Job: carry five trailing wheel arms along one track of a 930 kg loaded carrier. Datum: the rearmost arm pivot; x forward, z up, y from the beam's middle plane.

- 16 mm pivot pins cross it at x = 0, 300, 600 and 900 (z = 0), and at 1,177.5 (z = 17.6).
- Brackets inside hold the pins. They fit faces at y = +/-85.3 and z = 71, with M8 screws at x +/-22 beside each pin, and from above at x +/-12.5, y +/-60.
- M10 bolts hang it from plates at y = +/-89: x = 41.7, 172.8, 768.8 and 900, z = 40.7.
- A post stands on top: M8 at x = 997.8, 1,112.8 and 1,137.8, y +/-68.
- Two 6.35 mm cranks, inner faces at y = +/-33.1, swing up through the top, x = 1,142 to 1,212.
- Arms swing below. Cross bars are welded in later, one at the front end.
- Front wheel, x = 1,063: 1.8 kN up, 2 kN sideways.
- Mud; 400 a year.

The arms swing from below, and brackets want two walls and a roof to screw to. That makes a channel, open downward: 176 wide, 98 deep and 1,448 long, so mud also falls out. One blank of 2.66 mm S235 is laser cut with its holes and folded twice.

The upward load acts 163 mm ahead of the last hanging bolts. At that section, less its pin and bolt holes, the stress is 1,800 x 163 / 9,680 = 30 MPa. The sideways load is harder on an open channel: about 225 MPa is estimated, even with the front end tied by its bar. That is close to yield and must be tested.

Pin holes are 16.8 mm, so the pins bear on the brackets and not on thin sheet. Two windows of 86 x 11 let the cranks through and leave the roof whole between them. The lower front corners are cut back.

The part in CadQuery (millimetres):

```python
"""Track beam, with x and z as in the vehicle and y from the beam's middle plane: the brief's datum, the rearmost arm pivot, is at x = -492.8, z = 272.3 here."""

import math
import cadquery as cq

MEDIUM = 2.66
THICK = 6.35
SIDES = (-1, 1)  # right, left
BELT = 10
RIB_H = 20
WHEEL_R = 90
WHEEL_Z = RIB_H + BELT + WHEEL_R
WHEEL_XS = [-630 + 300 * k for k in range(5)]
ARM = 205
ARM_ANGLES = (48, 48, 48, 48, 56)  # below the horizontal; the front arm hangs higher
PIVOTS = [(x + ARM * math.cos(math.radians(a)), WHEEL_Z + ARM * math.sin(math.radians(a))) for x, a in zip(WHEEL_XS, ARM_ANGLES)]
PIN_D = 16
BUSH_FLANGE = 1
BEAM_REAR, BEAM_FRONT, BEAM_LOW, BEAM_TOP, BEAM_Y = -703, 745, 248, 346, 88
HANGER_SCREW_X, HANGER_TOP_X, HANGER_TOP_Y = 22, 12.5, 60
CROSS_XS = (-349, 305)
EAR_BOLTS, EAR_BOLT_Z = (-29, PIVOTS[3][0] - CROSS_XS[1]), 313  # one of them passes through the fourth hanger
POST_SCREW_XS = (505, 620, 645)
POST_SCREW_Y = 68
CRANK_X = PIVOTS[-1][0] - 14
CRANK_WINDOW = (15, 86, 11)
TRUNNION = (63.5, 50.8, 19.05)
CRANK_Y = TRUNNION[0] / 2 + BUSH_FLANGE + 0.35


def corners_of(x, y):
    return [(i * x, j * y) for i in SIDES for j in SIDES]


EAR_HOLES = [x + e * dx for x, e in zip(CROSS_XS, SIDES) for dx in EAR_BOLTS]

# Outside of the folded channel
beam = (
    cq.Workplane("XZ")
    .polyline([
        (BEAM_REAR, BEAM_TOP),
        (BEAM_FRONT, BEAM_TOP),
        (BEAM_FRONT, BEAM_LOW + 36),
        (BEAM_FRONT - 112, BEAM_LOW),
        (BEAM_REAR, BEAM_LOW),
    ])
    .close()
    .extrude(BEAM_Y, both=True)
)
for x, z, radius in ((BEAM_FRONT, BEAM_LOW + 36, 8), (BEAM_FRONT - 112, BEAM_LOW, 20), (BEAM_REAR, BEAM_LOW, 3)):
    beam = beam.edges(cq.selectors.NearestToPointSelector((x, 0, z))).fillet(radius)
beam = beam.edges("|X and >Z").fillet(2 * MEDIUM)

# Inside of the channel, open below and at both ends
inside = (
    cq.Workplane("XY", origin=(0, 0, BEAM_TOP - MEDIUM))
    .rect(4 * BEAM_FRONT, 2 * (BEAM_Y - MEDIUM))
    .extrude(-2 * (BEAM_TOP - BEAM_LOW))
    .edges("|X and >Z")
    .fillet(MEDIUM)
)
beam = beam.cut(inside)

# Arm pivots, hanger screws and ear bolts through both sides
hanger_screws = [(x + s * HANGER_SCREW_X, z) for x, z in PIVOTS for s in SIDES]
ear_bolts = [(x, EAR_BOLT_Z) for x in EAR_HOLES]
for points, radius in ((PIVOTS, PIN_D / 2 + 0.4), (hanger_screws, 4.5), (ear_bolts, 5.5)):
    beam = beam.cut(cq.Workplane("XZ").pushPoints(points).circle(radius).extrude(BEAM_Y + 1, both=True))

# Hanger and post screws through the top
top = cq.Workplane("XY", origin=(0, 0, BEAM_TOP))
top_screws = [(x + dx, y) for x, _ in PIVOTS for dx, y in corners_of(HANGER_TOP_X, HANGER_TOP_Y)]
top_screws += [(x, s * POST_SCREW_Y) for x in POST_SCREW_XS for s in SIDES]
beam = beam.cut(top.pushPoints(top_screws).circle(4.5).extrude(-MEDIUM))

# Crank windows
windows = (
    top.pushPoints([(CRANK_X + CRANK_WINDOW[0], s * (CRANK_Y + THICK / 2)) for s in SIDES])
    .rect(*CRANK_WINDOW[1:])
    .extrude(-MEDIUM)
    .edges("|Z")
    .fillet(3)
)
beam = beam.cut(windows)

result = beam
```
